Elastic element between the two hubs of a motor coupling on a vacuum pump. It passes the torque, softens the start and takes up small errors in alignment.

Interfaces, measured from the plane midway between the hubs:
- Hub faces at 10 to either side.
- Each hub has three jaws, 30° wide and 18 high, between Ø34 and Ø64. Their edges along the shaft are rounded by 2, and their tips are chamfered by 1.5. The jaws of both hubs alternate and leave six gaps of 30°.

Requirements:
- 14.6 N m running, 33 N m at starting, 1,440 rpm, one direction.
- The pump's rotor has only 0.06 mm of play at each end, so the element must not push the hubs apart.
- It is slipped onto the pump's hub along the shaft; the other hub follows with the motor.
- Air warmed by an oil cooler, with traces of mineral oil.
- 3,000 pieces a year.

Polyurethane is elastic, resists mineral oil and wears well, and it can be moulded to shape with no machining. Six legs fill the six gaps between the jaws, and a ring from Ø22 to Ø33 holds them together inside the jaws' Ø34.

In one direction three legs carry the load. At starting each takes 33 / 0.0245 / 3 = 449 N. Over the flat 11 × 13 mm where opposite jaws overlap, that averages 3.1 MPa; running torque gives 1.4.

- **Width:** 19 in a space of 20. The spider can float by 1 and so puts no thrust on the rotor.
- **Crowned legs:** each leg is a full 30° wide at mid-plane, so there is no slack. Its flanks fall away at 3°, by 0.5 at the ends. A slightly tilted hub then rolls on the crown and does not bear on a leg's edge, and the narrow ends find their gaps easily.
- **Mould:** it parts on the crowns, where the same 3° serves as draft.

CAD program (build123d, mm):

```python
"""Coupling spider."""

from math import cos, radians, sin
from build123d import *

COUPLING_D = 65
JAWS = 3
JAW_BORE = 34
SPIDER_W = 19
SPIDER_BORE = 22
SPIDER_CROWN = 3
O = Vector(0, 0, 0)
ADD, CUT = Mode.ADD, Mode.SUBTRACT


def polar(r, angle):
    return r * cos(radians(angle)), r * sin(radians(angle))


def raise_up(sketch, plane, amount, taper=0, mode=ADD):
    """Extrudes an outline from its plane, and drafts the sides."""
    way = plane.z_dir * (1 if amount > 0 else -1)
    with BuildPart(mode=Mode.PRIVATE) as raised:
        extrude(sketch, abs(amount), dir=way)
        if taper:
            draft(raised.faces().sort_by(Axis(O, way))[1:-1], Plane(plane.origin, z_dir=way), taper)
    add(raised.part, mode=mode)


def ring(plane, at, inner, outer, amount, mode=ADD):
    with BuildSketch(plane) as outline:
        with Locations(at):
            Circle(outer / 2)
            Circle(inner / 2, mode=CUT)
    extrude(outline.sketch, amount, mode=mode)


def sector_outline(plane, radii, angles, r=0):
    steps = (angles[0], sum(angles) / 2, angles[1])
    with BuildSketch(plane) as outline:
        with BuildLine():
            for radius in radii:
                ThreePointArc(*[polar(radius, a) for a in steps])
            for a in angles:
                Line(*[polar(radius, a) for radius in radii])
        make_face()
        if r:
            fillet(outline.vertices(), r)
    return outline.sketch


def sector(plane, radii, angles, amount, r=0, draft=0, mode=ADD):
    raise_up(sector_outline(plane, radii, angles, r), plane, amount, draft, mode)


# Six crowned legs fill the gaps between the jaws; along the shaft they are shorter than the space between the hubs, so that the motor puts no thrust on the rotor
step = 180 / JAWS
with BuildPart() as spider:
    for k in range(2 * JAWS):
        sector(Plane.YZ, (SPIDER_BORE / 2 + 2, COUPLING_D / 2 - 0.5), (90 + step * (k - 1 / 4), 90 + step * (k + 1 / 4)), SPIDER_W / 2, 1, SPIDER_CROWN)
    ring(Plane.YZ, (0, 0), SPIDER_BORE, JAW_BORE - 1, SPIDER_W / 2)
    mirror(about=Plane.YZ)

result = spider.part
```
